A tyre for the driven wheel of a 300 g robot car that runs on desks, vinyl floors and printed mats.

- Fits a smooth plastic rim 37.6 mm in diameter and 9 mm wide. A bead runs round the rim's middle, 0.6 high and 2.4 wide at its foot.
- Outside diameter 43 mm: it sets the axle height.
- Goes on by hand, without glue, and can be changed at school.
- Carries 1.5 N and passes up to 32 mN m to the floor without creeping on the rim.
- Must grip in both directions and while the car turns on the spot.
- 60,000 a year.

Grip on smooth floors calls for natural rubber, pressed in a two-part mould. The bore is 36.8 mm, so the rim stretches it by 2%. With rubber of about 2 MPa stiffness, 2% over a section of 22 mm² gives a hoop tension of 0.9 N. At a friction of 0.5 on the rim, that holds 2π x 0.9 x 0.5 x 18.8, or roughly 50 mN m, over one and a half times what the floor can ask.

The stretch also makes the tyre grow, so its outside diameter as moulded is 42.3 mm. The 2.75 mm wall thins by only 0.03 mm, so on the rim the tyre measures 37.6 + 2 x 2.72, or 43 mm. Moulded at 43 mm, it would grow to 43.7 mm and lift the axle by nearly 0.4 mm.

A groove 0.65 mm deep in the bore sits over the rim's bead and stops the tyre walking off sideways. Chamfers of 0.5 mm at both edges help it over the rim, from either side.

The tread has a middle groove 0.9 wide and 0.7 deep, where the mould parts, so the flash line never touches the floor. On each side, 32 cross grooves 0.6 mm deep slant at 25°. The two rows are staggered by 4°, so their edges don't meet the floor together. All grooves are shallow enough for the rubber to strip from the mould.

CAD program (CadQuery, mm):

```python
"""Tyre. Two staggered rows of slanted lugs on either side of a middle groove; the bore is 2% under the rim."""

import cadquery as cq

SIDES = (1, -1)  # left, right
TYRE_D = 42.3  # as moulded; it grows to 43 on the rim
TYRE_W = 9
LUGS, GROOVE_W, GROOVE_DEEP, GROOVE_SLANT, STAGGER = 32, 0.9, 0.7, 25, 4
RIM_D = 37.6
BEAD_W, BEAD_H, TYRE_STRETCH, TYRE_LEAD_IN = 2.4, 0.6, 0.8, 0.5

outer, inner, side = TYRE_D / 2, (RIM_D - TYRE_STRETCH) / 2, TYRE_W / 2
half = [(inner + BEAD_H + 0.05, BEAD_W / 2 - 0.2), (inner, BEAD_W / 2 + 0.1), (inner, side - TYRE_LEAD_IN), (inner + TYRE_LEAD_IN, side),
        (outer, side), (outer, GROOVE_W / 2), (outer - GROOVE_DEEP, GROOVE_W / 2)]
tyre = (
    cq.Workplane("XZ")
    .polyline([(r, -z) for r, z in half] + half[::-1])
    .close()
    .revolve(360, (0, 0, 0), (0, 1, 0))
    .faces("<Z or >Z")
    .edges(cq.selectors.RadiusNthSelector(-1))
    .fillet(0.4)
)
for s in SIDES:
    groove = (
        cq.Workplane("XY")
        .box(2 * GROOVE_DEEP, GROOVE_W, side + 0.6)
        .rotate((0, 0, 0), (1, 0, 0), s * GROOVE_SLANT)
        .translate((0.1, 0, s * (side + GROOVE_W / 2) / 2))
        .val()
    )
    grooves = (
        cq.Workplane("XY")
        .polarArray(outer, s * STAGGER / 2, 360, LUGS)
        .eachpoint(lambda loc: groove.moved(loc))
    )
    tyre = tyre.cut(grooves)

result = tyre
```
